Five of these hold a robot's breakaway head in its one home position, so 1,500 are needed a year. Each is fixed in the head and points at a hardened seat. Zero is the head's face, which at home lies on the seat's face; plus is into the head.

The head has an 8 mm through hole, 7.1 mm long at its shortest, with a 1 mm chamfer. The seat is a conical pit 3.6 mm deep. Its flanks stand at 42° to the face and would meet it at 17.9 mm diameter; the lip there is rounded to 5.5 mm. At home there must be 0.02 mm of height to spare in the cone, so that the faces bear and not the cones.

The head is pressed down with 7,250 N in all. At 450 Nm of twist, on a 52 mm radius, each stud takes 1,730 N sideways, climbs out and then slides on the flat, greased.

The worst moment is when nose and lip pass each other with small radii in contact. I estimate 4,180 MPa, which only fully hard steel bears. So it is 100Cr6, turned, hardened through to 60 HRC and ground.

A cone fits its seat along a line however the head turns. The flank is 42°, like the seat's. The nose is 3.2 mm high, which leaves 0.4 mm under the tip, and its edge is rounded to 5.5 mm to match the lip. The tip keeps a 6.5 mm flat to slide on.

The cone ends in a shoulder 16.7 mm across that rests on the head, so the load pushes the stud home. The 8.02 mm shank only has to locate it by a press fit, 6.5 mm long. Nose, shoulder and shank are ground with one dressed wheel, which holds the height within the 0.02 mm.

The model, in CadQuery:

```python
"""Detent stud. Pressed into the head up to its shoulder, on which the load pushes it. Origin: the middle of that shoulder."""

from math import cos, radians, sin, tan
import cadquery as cq

EDGE = 0.4
PRESS = 0.02  # the shank is ground so much over its hole
ROOT_R = 0.8  # inside corners of hardened pieces
STUD_FLANK = 42
STUD_H, STUD_TIP_D, STUD_RIM = 3.2, 6.5, 0.5  # once out, the studs slide on their flat tips
LIP_R = 5.5  # on stud and seat alike: under 4200 MPa as they pass each other with 7,250 N on the head
SHANK_D, SHANK_L = 8, 6.5
FLANK_SLOPE, LIP_TANGENT = tan(radians(STUD_FLANK)), tan(radians(STUD_FLANK / 2))
STUD_KNEE = STUD_TIP_D / 2 + LIP_R * LIP_TANGENT

shank = (SHANK_D + PRESS) / 2
rim = STUD_KNEE + (STUD_H - STUD_RIM) / FLANK_SLOPE
lip_end = (
    STUD_TIP_D / 2 + LIP_R * sin(radians(STUD_FLANK)),
    -STUD_H + LIP_R * (1 - cos(radians(STUD_FLANK))),
)

result = (
    cq.Workplane("XZ")
    .moveTo(0, -STUD_H)
    .lineTo(STUD_TIP_D / 2, -STUD_H)
    .tangentArcPoint(lip_end, relative=False)
    .lineTo(rim, -STUD_RIM)
    .lineTo(rim, 0)
    .lineTo(shank + ROOT_R, 0)
    .tangentArcPoint((shank, ROOT_R), relative=False)
    .lineTo(shank, SHANK_L - EDGE)
    .lineTo(shank - EDGE, SHANK_L)
    .lineTo(0, SHANK_L)
    .close()
    .revolve(360, (0, 0, 0), (0, 1, 0))
)
```
